Each wheel of a kit robot is driven by a gearmotor that lies on its side, and this part holds it on a flat base plate. Take as datum the plate's top, under the middle of the motor's mounting flange. The flange's inner face is upright, with four 3.2 mm holes at ±25 mm along and 13 and 21 mm up. The case behind it is 40 mm long and 20 mm high, centred 17 mm up. The plate has M3 holes on a 10 mm grid, at ±5, ±15 and ±25 mm along, in rows 5 and 15 mm inward from the flange face. Deck posts stand on the ±25 holes of the inner row. Another part begins 20 mm inward, and its wall crosses one end, 29.3 mm along. The wheel puts up to 10 N upward, 16.4 mm outside the flange face, and 0.14 N m of torque. We need 40,000 a year, for indoor use.

An angle does the job: the foot lies on the plate and the upright meets the flange. At 40,000 a year it is stamped and bent from 1 mm DC01 steel in a progressive die, then painted.

The upright is 58 mm wide, which leaves 0.3 mm to the wall at its end, and 25 mm high. A notch 40.6 mm wide, open at the top, lets the case drop in from above with 0.3 mm of play at each end and below. The two cheeks that remain are 8.7 mm wide and carry the flange holes.

The wheel's 10 N at 16.4 mm gives 164 N mm. At the lower holes the cheeks have 11 mm of steel left, or 1.8 mm³, so the stress is about 90 MPa, below the 140 MPa at which this steel may start to yield.

The foot is 19 mm deep, 1 mm short of the next part. It repeats the plate's grid in twelve holes. Posts fit only the ±25 holes of the inner row, clear of the case and of the flange's screws and nuts. Screws can clamp it at any of the others, if they and their nuts end below the case, 7 mm up.

CAD program (build123d, mm):

```python
"""Motor bracket."""

from build123d import *

GRID, MARGIN, BOLT_HOLE, BOARD_T = 10, 4, 3.2, 1.6
NUT_H = 2.4
DOME_NUT_H = 6
SHEET_T, BEND_R, CORNER_R = 1, 0.5, 0.8
BRACKET_H, BRACKET_REACH, EAR_SCREWS = 25, 5, 8
CASE_L = 40
CASE_W = 20
FLANGE_SPAN = 50
TYRE_D = 54
BASE_Z = NUT_H + DOME_NUT_H
BASE_TOP = BASE_Z + BOARD_T
AXLE_Z = TYRE_D / 2
SUB = Mode.SUBTRACT


def row(count, pitch=GRID):
    return [(k - (count - 1) / 2) * pitch for k in range(count)]


def span(holes):
    return (holes - 1) * GRID + 2 * MARGIN


def angle_section(width, foot, upright):
    """An angle along X, its outer corner on the X axis: the foot lies along +Y, the upright along +Z."""
    with BuildPart() as angle:
        with BuildSketch(Plane.YZ) as section:
            Polygon((0, 0), (foot, 0), (foot, SHEET_T), (SHEET_T, SHEET_T), (SHEET_T, upright), (0, upright), align=None)
            for corner, radius in ((0, BEND_R + SHEET_T), (SHEET_T, BEND_R)):
                fillet(section.vertices().sort_by_distance((corner, corner, 0))[0], radius)
        extrude(amount=width / 2, both=True)
        fillet(angle.edges().filter_by(Axis.Y).group_by(Axis.Z)[-1], CORNER_R)
    return angle.part


MOTOR_BRACKET = (span(6), BRACKET_REACH + GRID + MARGIN, BRACKET_H,
                 [(x, BRACKET_REACH + y) for x in row(6) for y in (0, GRID)],
                 [(x, AXLE_Z - BASE_TOP + z) for x in row(2, FLANGE_SPAN) for z in row(2, EAR_SCREWS)])
CRADLE_W, CRADLE_Z = CASE_L + 0.6, AXLE_Z - BASE_TOP - CASE_W / 2 - 0.3


def bracket(width, foot, upright, foot_holes, upright_holes):
    with BuildPart() as angle:
        add(angle_section(width, foot, upright))
        for plane, holes in ((Plane.XY, foot_holes), (Plane.XZ, upright_holes)):
            with BuildSketch(plane):
                with Locations(*holes):
                    Circle(BOLT_HOLE / 2)
            extrude(amount=SHEET_T, both=True, mode=SUB)
    return angle.part


with BuildPart() as frame:
    add(bracket(*MOTOR_BRACKET))
    with BuildSketch(Plane.XZ):  # the cradle that the gearmotor drops into
        with Locations((0, CRADLE_Z + BRACKET_H / 2)):
            RectangleRounded(CRADLE_W, BRACKET_H, CORNER_R)
    extrude(amount=SHEET_T, both=True, mode=SUB)

result = frame.part
```
